At the tail of a quadcopter, one piece has to hold three aerials and let them give in a crash.

Datum: craft centre in plan, tail toward +y; heights from the underside of the top plate; sizes in mm.

- It sits on two upright posts, 4.0 across, at (±9, 39.5), directly under the top plate. It is slid on from above before that plate is fitted. No screws.
- The video antenna has a sleeve 5.2 across and must lean back 45 degrees behind the plate. Its coax, 1.1 across, leaves it downward and comes with a plug crimped on its end, 2.6 wide and 2.05 high, which has to go through this piece first.
- The customer pushes in two receiver tubes, 2 across, which should spread apart.
- Propellers of 38 radius turn about (±50.2, 50.2), partly at this piece's height.

The maker can't print flexible plastics. Volume is 10,000 a year. Everything has to stay in place by grip alone.

Grip without screws, and aerials that bend away, call for a soft material: TPU. As it can't be printed here, it is injection moulded, and 10,000 a year can carry the mould.

Every bore that has to hold something is undersize, so the material grips. The post holes are 3.7 mm for 4.0 mm posts, the antenna socket 4.9 mm for 5.2 mm, and the receiver bores 1.8 mm for 2 mm tubes.

The socket leans back 45 degrees and is 11 mm deep in an 8 mm collar. A 1.2 mm floor stops the antenna, and a 3 mm hole through it passes the coax. The plug goes through first: it measures 9.3 mm round and the hole 9.4 mm, so the soft floor only has to change shape. The receiver bores lean back too and splay outward in a V. They run right through. These three bores don't lie along the mould's opening, so each needs its own slide.

The post sleeves are 6 mm across and 6.5 mm high, with 1 degree of draft outside. They pass the propeller tips by 1.6 mm, which is why they aren't thicker.

The part in build123d (millimetres):

```python
"""Antenna mount. Moulded with draft, since TPU can't be printed here. z = 0 is the foot of the post sleeves, 6.5 below the top plate's underside"""

from math import cos, radians, sin, tan
from build123d import *

POST_D = 4.0
POST_X = 9.0
POST_YS = (-25.0, 39.5)
POSTS = [(side * POST_X, y) for y in POST_YS for side in (-1, 1)]
MOUNT_H, MOUNT_SLEEVE_D, MOUNT_GRIP, MOUNT_LEAN, MOUNT_WEB = 6.5, 6.0, 0.3, 45, 2.0
SOCKET_Y, SOCKET_D = 52.3, 8.0
SOCKET_DEEP, SOCKET_FLOOR, COAX_HOLE_D = 11.0, 1.2, 3.0  # the socket is a closed collar for 8 mm
AERIAL_X, AERIAL_Y, AERIAL_D = 7.0, 44.2, 5.0
AERIAL_BORE, AERIAL_SPLAY = 1.8, 16  # through bores for a receiver's 2 mm aerial tubes; they stand in a V and pass inside the posts
ANTENNA_D = 5.2


def leaning(x, y, splay=0.0):
    """A plane through (x, y) on the mount's top whose normal leans back like the antenna, and toward +x by splay."""
    back, up, side = cos(radians(MOUNT_LEAN)), sin(radians(MOUNT_LEAN)), tan(radians(splay))
    return Plane((x, y, MOUNT_H), x_dir=(1, -side * back, -side * up), z_dir=(side, back, up))


SOCKET = leaning(0, SOCKET_Y)
AERIALS = [leaning(side * AERIAL_X, AERIAL_Y, side * AERIAL_SPLAY) for side in (-1, 1)]


def mount_bore(mouth, beyond, *steps):
    """A leaning hole of steps (diameter, depth), run on that far over the mount's top."""
    with BuildPart(mode=Mode.PRIVATE) as bore:
        for d, deep in steps:
            with BuildSketch(mouth.offset(-deep)):
                Circle(d / 2)
            extrude(amount=deep + beyond)
    return bore.part


def mount_bores(beyond):
    """For the antenna with its coax, and for the two aerial tubes."""
    return [mount_bore(SOCKET, beyond, (ANTENNA_D - MOUNT_GRIP, SOCKET_DEEP), (COAX_HOLE_D, SOCKET_DEEP + 2 * SOCKET_FLOOR)),
            *[mount_bore(mouth, beyond, (AERIAL_BORE, MOUNT_H / mouth.z_dir.Z + AERIAL_BORE)) for mouth in AERIALS]]


with BuildPart() as mount:
    with BuildSketch(Plane.XY.offset(MOUNT_H)):
        with Locations((0, AERIAL_Y)):
            Rectangle(2 * AERIAL_X - AERIAL_D / 2, MOUNT_WEB, align=(Align.CENTER, Align.MIN))
            Rectangle(SOCKET_D, SOCKET_Y - AERIAL_Y, align=(Align.CENTER, Align.MIN))
        with Locations((0, SOCKET_Y)):
            Ellipse(SOCKET_D / 2, SOCKET_D / 2 / SOCKET.z_dir.Z)
    extrude(amount=SOCKET_DEEP + SOCKET_D, dir=-SOCKET.z_dir)
    split(bisect_by=SOCKET.offset(-SOCKET_DEEP - SOCKET_FLOOR))
    for mouth in AERIALS:
        with BuildSketch(Plane(mouth.origin)):
            Circle(AERIAL_D / 2)
        extrude(amount=MOUNT_H / mouth.z_dir.Z, dir=-mouth.z_dir)
    for d, taper, mode in ((MOUNT_SLEEVE_D, 1, Mode.ADD), (POST_D - MOUNT_GRIP, 0, Mode.SUBTRACT)):
        with BuildSketch():
            with Locations(*POSTS[2:]):
                Circle(d / 2)
        extrude(amount=MOUNT_H, taper=taper, mode=mode)
    add(mount_bores(ANTENNA_D), mode=Mode.SUBTRACT)

result = mount.part
```
